The robot's wooden body is made in two halves that meet on a vertical seam. Behind the shoulders, about 735 mm above the floor, something has to hold that seam shut from inside. That is this part.

The wall there is about 10 mm thick and its inner face is a double curve, which you can take from the body's surface data. The right half has a countersunk hole for an M3 screw, square to the outside and about 15 mm from the seam. The left half has no hole, and its outside must stay unbroken. Dowels already line the halves up, so the part only resists opening, from handling and from the wood's seasonal movement. This joint must come undone later without a tool inside the body. We need 30 a year.

The left half may not be drilled, so the cleat is bonded to that side and screwed to the right one. While the glue sets, the screw holds it in place.

Its outer face follows the inside of the wood, less 0.15 mm for glue. That gap runs on over the right half, where there is no glue: left empty, it would let the screw pull the cleat across, squeeze the glue line shut and press glue over the seam, which must come undone. So polyethylene tape 0.15 mm thick fills it, stuck to the outer face before gluing, from the screw's end to 27 mm along, which is 3 mm past the seam. The screw's hole is cut through the tape, which stays on the cleat; glue hardly holds to its back. A one-off double curve like this is free in printed PA12 and slow to machine. The strip is 46 mm long and 16 mm wide. It reaches 9 mm past the screw on one side and 37 mm on the other, so about 22 mm lies on the left half, 19 mm of it clear of the tape for the bond.

The flat inner face lies 20 mm below the screw's head, which leaves the cleat about 10 mm thick and lets an M3 × 20 screw fill its thread. The heat-set insert goes into a 4 mm hole from this inner face, so that tightening pulls it deeper into the nylon, not out of it.

CAD program (CadQuery, mm):

```python
"""Shoulder cleat. Lies across the seam: bonded in the left half while it is screwed to the right one, which places it.
The origin is the middle of the screw's head, 0.15 below the wood's outside; z points out of the body, x along the strip toward the left half."""

import math
import cadquery as cq


def polar(radius, degrees):
    return radius * math.cos(math.radians(degrees)), radius * math.sin(math.radians(degrees))


HEAD_CENTRE = (0, 84, 667)  # centre of the robot's head, from which the body's top edge is set out
HEAD_LEAN = 30
BOND = 0.15  # glue line between cleat and wood; from the screw's end to 3 past the seam, polyethylene tape as thick fills it
CLEAR = {2: 2.4, 2.5: 2.9, 3: 3.4, 4: 4.5, 5: 5.5, 6: 6.6}
INSERT = {3: 4, 4: 6}  # length of the heat-set inserts
RING_R = 194
RING_SEAT = 100
HEAD = cq.Location(HEAD_CENTRE, (1, 0, 0), HEAD_LEAN)


def ring_row(radius, height):
    front, back = ((HEAD * cq.Location((0, y, height))).toTuple()[0] for y in (-radius, radius))
    return (front[1], front[2], back[1], back[2], radius, 0.5, 2, 2)


SKIN = (
    ring_row(RING_R, RING_SEAT),
    (-136, 648, 240, 865, 218, 0.48, 2, 2.3),
    (-146, 620, 288, 828, 262, 0.77, 2, 2.6),
    (-176, 560, 242, 722, 207, 0.56, 2, 2.3),
    (-203, 485, 185, 560, 176, 0.41, 2.1, 2.2),
    (-208, 395, 142, 430, 152, 0.36, 2.2, 2.2),
    (-208, 295, 116, 320, 138, 0.36, 2.3, 2.3),
    (-208, 195, 102, 240, 124, 0.37, 2.3, 2.3),
    (-170, 118, 76, 195, 108, 0.39, 2.2, 2.2),
    (-90, 71, 52, 172, 74, 0.46, 2, 2),
    (-30, 98, 35, 165, 35, 0.5, 2, 2),
)
ROOM = (
    ring_row(168, 94),
    (-127, 654, 235, 856, 203, 0.43, 2, 2.3),
    (-133, 623, 275, 826, 253, 0.79, 2, 2.6),
    (-164, 561, 235, 731, 197, 0.56, 2, 2.3),
    (-192, 486, 173, 557, 165, 0.40, 2.1, 2.2),
    (-198, 398, 131, 430, 142, 0.35, 2.2, 2.2),
    (-198, 296, 106, 320, 128, 0.35, 2.3, 2.3),
    (-198, 196, 91, 240, 114, 0.36, 2.3, 2.3),
    (-159, 124, 65, 195, 98, 0.39, 2.2, 2.2),
    (-93, 86, 42, 171, 67, 0.46, 2, 2),
    (-20, 98, 25, 165, 25, 0.5, 2, 2),
)
CLEATS = {"Shoulder cleat": (29, 184), "Waist cleat": (72, 187), "Nose cleat": (94, -12)}
CLEAT = (46, 16, 20)
CLEAT_END = 9
CLEAT_SUNK = 0.15


def blend(rows, count=34):
    """Sections along the cubic B-spline that the control sections span, closer together at the shoulder."""
    spans = len(rows) - 3
    knots = [0, 0, 0, *range(spans + 1), spans, spans, spans]
    sections = []
    for i in range(count):
        t = spans * (i / (count - 1)) ** 1.2
        k = min(int(t), spans - 1)
        points = list(rows[k:k + 4])
        for level in (1, 2, 3):
            for j in range(3, level - 1, -1):
                f = (t - knots[k + j]) / (knots[k + j + 4 - level] - knots[k + j])
                points[j] = [a + (b - a) * f for a, b in zip(points[j - 1], points[j])]
        sections.append(points[3])
    return sections


def on_section(row, degrees):
    """A point of one section, so many degrees round from the front toward +x."""
    front_y, front_z, back_y, back_z, half, widest, full_front, full_back = row
    ahead, aside = polar(1, degrees)
    power = full_front if ahead > 0 else full_back
    reach = (abs(ahead) ** power + abs(aside) ** power) ** (-1 / power)
    f = widest - reach * ahead * (widest if ahead > 0 else 1 - widest)
    return cq.Vector(half * reach * aside, front_y + (back_y - front_y) * f, front_z + (back_z - front_z) * f)


def inward(sections, k, degrees):
    """The way into the body, square to its surface."""
    above, below = sections[max(k - 1, 0)], sections[min(k + 1, len(sections) - 1)]
    across = on_section(sections[k], degrees + 1) - on_section(sections[k], degrees - 1)
    return across.cross(on_section(below, degrees) - on_section(above, degrees)).normalized()


def on_skin(percent, degrees):
    """A place on the outside of the wood, square to it."""
    sections = blend(SKIN, 100)
    normal = inward(sections, percent, degrees) * -1
    return cq.Location(cq.Plane(on_section(sections[percent], degrees), cq.Vector(1, 0, 0) - normal * normal.x, normal))


CLEAT_SCREWS = {name: on_skin(*place) * cq.Location((0, 0, -CLEAT_SUNK)) for name, place in CLEATS.items()}


def section(row, start, stop, steps=24):
    fine = [on_section(row, start + (stop - start) * k / 360) for k in range(361)]
    run = [0]
    for a, b in zip(fine, fine[1:]):
        run.append(run[-1] + (b - a).Length)
    points = [fine[0]]
    for k in range(1, steps):
        s = run[-1] * k / steps
        i = max(j for j in range(360) if run[j] <= s)
        points.append(fine[i] + (fine[i + 1] - fine[i]) * ((s - run[i]) / (run[i + 1] - run[i])))
    points.append(fine[-1])
    ways = [(on_section(row, a + 0.1) - on_section(row, a - 0.1)).normalized() * (run[-1] / steps) for a in (start, stop)]
    curve = cq.Edge.makeSpline(points, tangents=ways, parameters=list(range(steps + 1)), scale=False)
    return cq.Wire.assembleEdges([curve, cq.Edge.makeLine(points[-1], points[0])])


def hull(rows, start, stop):
    """The solid inside the body's surface, between two angles round it."""
    return cq.Solid.makeLoft([section(row, start, stop) for row in blend(rows)])


name = "Shoulder cleat"

length, width, depth = CLEAT
room = hull(ROOM, -25, 205).moved(cq.Location((0, 0, -BOND)) * CLEAT_SCREWS[name].inverse)

result = (
    cq.Workplane("XY")
    .center(length / 2 - CLEAT_END, 0)
    .rect(length, width)
    .extrude(-depth)
    .edges("|Z")
    .fillet(4)
    .intersect(cq.Workplane(obj=room))
    .faces("<Z")
    .workplane(origin=(0, 0, -depth))
    .cboreHole(CLEAR[3], 4, INSERT[3] + 1)
)
```
